A toy truck has one long shaft that drives both axles, and this gear turns it. The shaft is steel, 2 mm across and knurled where the gear sits; the two must not slip.

The driver is a 10-tooth pinion, module 0.5, 20° pressure angle, profile shift +0.3, on a parallel shaft 11 mm away. The ratio is 3.4 to 1. From the inner face of the case's front wall, the pinion's teeth run from 0.15 to 4.1 mm. At 4.1 mm a larger wheel on the pinion's shaft begins and sweeps over ours. The case leaves a radius of 9.3 mm, but from 2.3 mm on only 4.2 mm: a rib and the sliding tongue of the chassis lock stand there.

Torque is 2.2 mN m running and 9.2 mN m at motor stall, at 131 rpm, either way and without grease. Make 60,000 a year.

A ratio of 3.4 to 1 against 10 teeth fixes 34 teeth. They are shifted -0.3 to balance the pinion and keep the 11 mm centres. The tip radius is 8.8 mm, inside the 9.3 mm case.

Acetal suits dry running. At stall the teeth carry 9.2 / 8.5 = 1.1 N, so a wheel 1.5 mm thick is enough. Its back stands 0.3 mm clear of the rib.

The grip on the shaft needs more length than that. Hubs on both sides bring the bore to 3.15 mm. Behind a 0.3 mm lead-in, 2.85 mm of it is 1.96 mm across for a press on the knurl. The front hub is 6 mm across and only 0.35 mm long, and faces the case wall with 0.15 mm of play. The rear one is 4.8 mm across and ends 0.8 mm short of the passing wheel. It bears on nothing, so the mould's gate goes there.

The part in build123d (millimetres):

```python
"""Drive gear.

z runs back along the shaft from the middle of the front axle; the inner face of the case's front wall is at z = 19.
"""

from math import acos, cos, degrees, pi, radians, sin, tan
from build123d import *

WALL = 1
GRIP = 0.04
LEAD_IN = 0.3
SHAFT_D = 2
PRESSURE = 20
SHIFT = 0.3
TOOTH = (0.85, 1.25, 0.06)  # addendum and dedendum in modules, and mm of backlash off each tooth
TOWER_MODULE = 0.5
LARGE_TEETH = 34
THRUST = 0.15  # end play between the front hub and the case wall
WHEEL_X0, WHEEL_X1, HUB_X1 = 19.5, 21, 22.3  # both faces of the wheel, and the end of the rear hub
TOWER_X0 = 18
HUB_D = 4.8
CUT = Mode.SUBTRACT


def outline(*corners):
    """A polygon through (a, b), or (a, b, radius) where a corner is rounded."""
    clockwise = sum(a[0] * b[1] - a[1] * b[0] for a, b in zip(corners, corners[1:] + corners[:1])) < 0
    with BuildSketch() as sketch:
        Polygon(*[c[:2] for c in corners[:: -1 if clockwise else 1]], align=None)
        for corner in corners:
            if len(corner) == 3:
                fillet(sketch.vertices().sort_by_distance(corner[:2])[0], corner[2])
    return sketch.sketch


def discs(d, *centres):
    with BuildSketch() as sketch:
        with Locations(*(centres or [(0, 0)])):
            Circle(d / 2)
    return sketch.sketch


def polar(r, angle, centre=(0, 0)):
    return centre[0] + r * cos(radians(angle)), centre[1] + r * sin(radians(angle))


def level(z):
    return Plane.XY.offset(z)


def prism(plane, sketch, height, mode=Mode.ADD):
    extrude((plane * sketch).faces(), height, dir=plane.z_dir, mode=mode)


def turned(profile, plane=Plane.XY, mode=Mode.ADD, arc=360):
    """A profile of (radius, height) revolved about the plane's normal."""
    revolve((plane.location * (Plane.XZ * outline(*profile))).faces(), Axis(plane.origin, plane.z_dir), arc, mode=mode)


def socket(plane, d, depth):
    """A hole with a lead-in, sunk along the plane's normal."""
    turned([(0, 0), (d / 2 + LEAD_IN / 2, 0), (d / 2, LEAD_IN), (d / 2, depth), (0, depth)], plane, CUT)


def spur(module, teeth, shift, phase=0, tooth=TOOTH):
    """Involute teeth, the first one on +x unless turned by phase teeth."""
    addendum, dedendum, backlash = tooth
    pitch_r = module * teeth / 2
    base_r = pitch_r * cos(radians(PRESSURE))
    root_r, tip_r = pitch_r + module * (shift - dedendum), pitch_r + module * (shift + addendum)
    involute = lambda angle: tan(angle) - angle
    at_base = (module * (pi / 2 + 2 * shift * tan(radians(PRESSURE))) - backlash) / (2 * pitch_r) + involute(radians(PRESSURE))
    half = lambda r: degrees(at_base - involute(acos(min(1, base_r / r))))
    start_r = base_r if base_r > root_r + 0.1 else root_r
    flank = (start_r, (start_r + tip_r) / 2, tip_r)
    step = 360 / teeth
    with BuildSketch() as sketch:
        with BuildLine():
            for middle in [(k + phase) * step for k in range(teeth)]:
                for way in (-1, 1):
                    ThreePointArc(*[polar(r, middle + way * half(r)) for r in flank])
                    if start_r > root_r:
                        Line(*[polar(r, middle + way * half(start_r)) for r in (root_r, start_r)])
                Line(polar(tip_r, middle - half(tip_r)), polar(tip_r, middle + half(tip_r)))
                Line(polar(root_r, middle + half(start_r)), polar(root_r, middle + step - half(start_r)))
        make_face()
    return sketch.sketch


HUB_X0 = TOWER_X0 + WALL + THRUST


def shaft_wheel():
    prism(level(WHEEL_X0), spur(TOWER_MODULE, LARGE_TEETH, -SHIFT), WHEEL_X1 - WHEEL_X0)
    prism(level(HUB_X0), discs(6), WHEEL_X0 - HUB_X0)
    prism(level(WHEEL_X1), discs(HUB_D), HUB_X1 - WHEEL_X1)


with BuildPart() as gear:
    shaft_wheel()
    socket(level(HUB_X0), SHAFT_D - GRIP, HUB_X1 - HUB_X0)

result = gear.part
```
